Between a motor and a vacuum pump, both turning at 1,725 rpm in dry, oil-free air, a link must carry 4.2 N m, survive three times that, and take up small errors between the two shafts. Each shaft ends in a flange with a toothed socket 8 mm deep, whose 18 gaps lie between diameters of 48 and 54 mm and narrow outward from 5.5 to 3.2 mm; the socket floors face each other 22 mm apart, and the motor's 15.875 mm shaft with its key stands 20 mm out of its floor into the space between. The motor's half is pushed on blind as the motor is offered up, only springs of about 150 N hold the pump's shaft against an axial push from the motor's side, and 3,000 links are needed a year.

Rubber teeth give in every direction, so one moulded sleeve carries the torque and takes up the shafts' errors. There is no oil here to swell EPDM.

The sleeve is 20 mm long between floors 22 apart. Those 2 mm of end play keep it from being squeezed between the flanges. Its 18 teeth stand 0.05 mm proud of the sockets' form, a push fit that can still slide without pushing hard on the pump's shaft. Both ends taper over 1.5 mm, so the teeth find the socket when the motor goes on blind.

At three times the rated torque each tooth takes 12,600 / (25.5 × 18) = 27 N. With the sleeve central, 5.5 mm of full tooth, 3 mm high, is engaged: 27 / 16.5 = 1.6 MPa. That overload still has to be tested.

A 36 mm hole clears the motor's shaft and key and leaves 6 mm of rubber under the teeth.

CAD program (CadQuery, mm):

```python
"""Coupling sleeve."""

from math import cos, radians, sin
import cadquery as cq

FLANGE_D = 62
FLANGE_RIM = 8
TEETH = 18
TOOTH_TIP = 27
TOOTH_ROOT = 24
SLEEVE_L = 20
SLEEVE_ID = 36
SLEEVE_GRIP = 0.05
SLEEVE_LEAD = 1.5


def turned(points):
    """A solid about z from its half section."""
    return cq.Workplane("XZ").polyline(points).close().revolve(360, (0, 0, 0), (0, 1, 0))


def coupling_teeth(proud=0):
    tooth = ((TOOTH_ROOT, -0.33), (TOOTH_TIP, -0.17), (TOOTH_TIP, 0.17), (TOOTH_ROOT, 0.33))
    corners = [(r + proud, radians((k + share) * 360 / TEETH)) for k in range(TEETH) for r, share in tooth]
    return [(r * cos(a), r * sin(a)) for r, a in corners]


lead = [(SLEEVE_ID / 2, SLEEVE_L / 2), (TOOTH_ROOT - 0.5, SLEEVE_L / 2), (TOOTH_TIP, SLEEVE_L / 2 - SLEEVE_LEAD), (FLANGE_D / 2, SLEEVE_LEAD)]

sleeve = (
    cq.Workplane("XY")
    .polyline(coupling_teeth(SLEEVE_GRIP))
    .close()
    .extrude(SLEEVE_L / 2, both=True)
    .union(cq.Workplane("XY").cylinder(SLEEVE_L - 2 * FLANGE_RIM - 1, TOOTH_TIP + 1))
    .intersect(turned(lead + [(r, -z) for r, z in reversed(lead)]))
)

result = sleeve
```
